A manipulator arm must lift a 62 kg cable cutter straight up out of its holder and put it back, by camera. Two upright saddles, 70 mm apart, hold it. The cutter's barrel is 180 mm across, with its axis 315 mm above the tray, and has a flat pad 48 mm wide at its lowest line, with a fin below it 20 mm wide and 24 mm deep. Between the saddles it also has a key below the pad, 48 mm wide, 49 mm long and 20 mm deep, which stops the cutter endwise. The saddle is welded to a 12 mm foot plate, whose bolts lie 75 mm to either side. A shock cord 8 mm thick, hooked to the saddle, goes over the barrel for the launch. Four saddles a year, for use in sea water.

Nothing may have to be unlatched, so the saddle is an open fork, laser cut from 20 mm 6061 plate, which welds to the foot. Its inner sides stand 181 mm apart, half a millimetre clear of the barrel on each side. The last 12 mm at the top flare out by 8 mm a side to guide the tool in.

The pad rests on a flat floor 225 mm above the tray. A slot 21 mm wide and 30 mm deep takes the fin and stops the cutter from rolling. With a square mouth and square floor edges, the arm would have to bring the cutter back within half a degree of roll and half a millimetre endwise, which is too fine to do by camera. So the slot's mouth has a 6 mm chamfer on each side, and the floor a 6 mm bevel, milled after the laser cutting; the fin then finds its way in from 3 degrees off, and the key from 6 mm. Only the face toward the other saddle needs the bevel, but both have it, so neither saddle can be welded the wrong way round. This leaves the pad 7.5 by 8 mm of floor on each side of the slot, 240 mm2 on the two saddles, which the cutter's 62 kg loads to only 2.5 MPa. The horns rise to 355 mm, past the barrel's widest point, and are 34.5 mm thick. Each has a 12 mm hole for the cord. Below, the plate narrows to 116 mm, so a spanner reaches the foot's bolts.

The model, in build123d:

```python
"""Cutter saddle, drawn lying flat: Y is the height above the tray, and Z runs along the barrel."""

import math
from build123d import *

def grid(xs, ys):
    return [(x, y) for x in xs for y in ys]


def both(size, middle=0):
    return middle - size, middle + size


PLATE = 20
Z = Vector(0, 0, 1)
CUT = Mode.SUBTRACT
HOLDER = 12
HOLDER_PLAY = 0.5
CORD_HOLE = 12
CUTTER_D = 180
CUTTER_Z = 315
CUTTER_HORN = (125, 355)
LEAD_IN, KEY_REACH = 6, 28  # bevels that guide the fin and the key in; how far from the middle the key can come down when the cutter is rolled


def outline(*corners):
    """A face inside corners (x, y), or (x, y, radius) where they are rounded."""
    marks = []
    for k, corner in enumerate(corners):
        here, radius = Vector(corner[:2]), sum(corner[2:])
        back, on = ((Vector(corners[(k + step) % len(corners)][:2]) - here).normalized() for step in (-1, 1))
        half = math.radians(back.get_angle(on)) / 2
        reach = radius / math.tan(half)
        marks.append((here + back * reach, here + (back + on).normalized() * (radius / math.sin(half) - radius), here + on * reach))
    return joined(marks)


def joined(arcs):
    """A face from three-point arcs, with lines between them."""
    edges = []
    for (a, b, c), following in zip(arcs, arcs[1:] + arcs[:1]):
        if (a - c).length > 1e-6:
            edges.append(Edge.make_three_point_arc(a, b, c))
        if (c - following[0]).length > 1e-6:
            edges.append(Edge.make_line(c, following[0]))
    return Face(Wire(edges))


def disc(d, at=(0, 0)):
    return Pos(*at) * Face(Wire.make_circle(d / 2))


def layer(faces, z0, z1, mode=Mode.ADD):
    """Extrudes faces from z0 to z1."""
    extrude([Pos(0, 0, z0) * face for face in (faces if isinstance(faces, list) else [faces])], z1 - z0, dir=Z, mode=mode)


def plate(face, thickness, *holes, windows=()):
    """A plate about z = 0, with windows and (diameter, places) patterns of through holes."""
    layer(face, *both(thickness / 2))
    cuts = [*windows, *(disc(d, at) for d, places in holes for at in places)]
    if cuts:
        layer(cuts, *both(thickness), CUT)


def horn_holes(horn):
    return grid(both(horn[0] - 17), [horn[1] - 22])


def saddle(horn, knee, seat):
    """Two horns on a narrow foot; seat gives the corners of the +X half between them, from the top down. A shock cord hooks into the horns."""
    half = [(58, HOLDER), (horn[0], knee, 30), (*horn, 8), *seat]
    plate(outline(*half, *((-x, *rest) for x, *rest in reversed(half))), PLATE, (CORD_HOLE, horn_holes(horn)))


with BuildPart() as cradle:
    side, floor = CUTTER_D / 2 + HOLDER_PLAY, CUTTER_Z - CUTTER_D / 2
    saddle(CUTTER_HORN, floor, [(side + 8, CUTTER_HORN[1]), (side, CUTTER_HORN[1] - 12), (side, floor, side - 30), (10 + HOLDER_PLAY + LEAD_IN, floor), (10 + HOLDER_PLAY, floor - LEAD_IN), (10 + HOLDER_PLAY, floor - 30, 3)])
    for way in (1, -1):  # the floor is bevelled on both faces, so that the saddle fits either way round
        out = way * (PLATE / 2 + 1)
        extrude(Plane.YZ * outline((floor + 1, out), (floor - LEAD_IN - 1, out), (floor + 1, out - way * (LEAD_IN + 2))), KEY_REACH, both=True, mode=CUT)

result = cradle.part
```
